The cabinet's two cables plug into the foot of a robot arm, and we need the piece that holds their sockets in the wall. Datum: the centre of the wall's window, which is 188 wide and 58 high. Around it the wall has four M6 threads, on 200 × 72 mm. The face gives room for 225 × 100 mm, but only the middle 212 mm of its width is flat, as its upright edges are rounded.

The power socket has a flange of 140 × 43 mm, four 4.5 mm holes on 130 × 32, and a body of 110 × 33 that goes 24 mm back. The signal socket has a flange 38 mm square, holes on 29.4 × 29.4, and a round body of 31. Both flanges are 4 mm thick. Place them side by side as you like within the window.

Plugs are pushed in and pulled out by hand. There is dust and oil mist outside. 200 a year.

The piece is flat and carries only the push and pull of plugs, so it is laser cut from 4 mm mild steel and zinc plated. A cast or milled plate would add nothing.

At 218 × 90 mm it covers the window by 15 mm at each end and 16 mm above and below, which leaves a band for liquid gasket. The last 3 mm at each end lie over the wall's rounded edges, so the band there is 12 mm wide. The corner holes are 6.6 mm for the wall's M6 threads.

The power socket sits 24 mm left of centre and the signal socket 72 mm right. That leaves 7 mm between their flanges and keeps both bodies inside the window. The openings are 112 × 35 mm and 32 mm round, 1 to 2 mm larger than the bodies.

The eight socket holes are tapped M4 straight into the plate. With a 4 mm flange, an M4 × 8 screw fills the 4 mm of thread and ends flush at the back, so no nuts have to be held inside the wall.

CAD program (build123d, mm):

```python
"""Inlet plate."""

from types import SimpleNamespace as Sizes
from typing import NamedTuple
from build123d import *

PITCH = {3: 0.5, 4: 0.7, 5: 0.8, 6: 1, 8: 1.25, 10: 1.5, 12: 1.75, 16: 2}
CLEARANCE = {3: 3.4, 4: 4.5, 5: 5.5, 6: 6.6, 8: 9, 10: 11, 12: 13.5, 16: 17.5}


class Screw(NamedTuple):
    """A cap screw, and the thickness that it passes before its thread begins."""
    d: int
    length: int
    grip: float

    @property
    def thread(self):
        return self.length - self.grip + 2 * PITCH[self.d]


INLET_PLATE = (218, 90, 4)
INLET_SCREW, INLET_SOCKET_SCREW = Screw(6, 12, 4), Screw(4, 8, 4)
POWER_INLET = Sizes(at=-24, flange=(140, 43), holes=(130, 32), opening=(112, 35))
SIGNAL_INLET = Sizes(at=72, flange=(38, 38), holes=(29.4, 29.4), opening=32)


def corners_of(at, length, width):
    return [at * Pos(x * length / 2, y * width / 2) for x in (-1, 1) for y in (-1, 1)]


ORIGIN = Location()
INLET_HOLES = corners_of(ORIGIN, INLET_PLATE[0] - 18, INLET_PLATE[1] - 18)
POWER_SOCKET, SIGNAL_SOCKET = (Pos(inlet.at, 0, INLET_PLATE[2]) for inlet in (POWER_INLET, SIGNAL_INLET))
INLET_SOCKET_HOLES = corners_of(POWER_SOCKET, *POWER_INLET.holes) + corners_of(SIGNAL_SOCKET, *SIGNAL_INLET.holes)


def spun(points, radius=0):
    """A body of revolution about Z through (radius, z); corners off the axis may be rounded."""
    with BuildPart() as body:
        with BuildSketch(Plane.XZ) as section:
            Polygon(*points, align=None)
            if radius:
                fillet([corner for corner in section.vertices() if corner.X > 0], radius)
        revolve(axis=Axis.Z)
    return body.part


FEATURES = []


def note(kind, spots, **sizes):
    FEATURES.extend(Sizes(kind=kind, at=spot, **sizes) for spot in spots)


def sink(spots, cutter):
    with Locations(*spots):
        add(cutter, mode=Mode.SUBTRACT)


def point_of(d):
    return 0.3 * d


def tapped(spots, screw, through=0):
    """Threads for a screw: blind, or on a hole that goes through a wall of that thickness."""
    pitch = PITCH[screw.d]
    core = round(screw.d - pitch + 0.01, 1)
    thread = through + 2 * pitch if through and screw.thread > through - 4 * pitch else screw.thread
    depth = max(thread + 2 * pitch, through + 1)
    note("tap", spots, d=screw.d, core=core, thread=thread, depth=depth)
    sink(spots, spun([(0, 1), (0, -depth - point_of(core)), (core / 2, -depth), (core / 2, -thread), (screw.d / 2, -thread), (screw.d / 2, 1)]))


length, width, thick = INLET_PLATE
with BuildPart() as plate:
    with BuildSketch():
        RectangleRounded(length, width, 6)
        with Locations(*INLET_HOLES):
            Circle(CLEARANCE[INLET_SCREW.d] / 2, mode=Mode.SUBTRACT)
        with Locations((POWER_INLET.at, 0)):
            RectangleRounded(*POWER_INLET.opening, 3, mode=Mode.SUBTRACT)
        with Locations((SIGNAL_INLET.at, 0)):
            Circle(SIGNAL_INLET.opening / 2, mode=Mode.SUBTRACT)
    extrude(amount=thick)
    tapped(INLET_SOCKET_HOLES, INLET_SOCKET_SCREW, thick)

result = plate.part
```
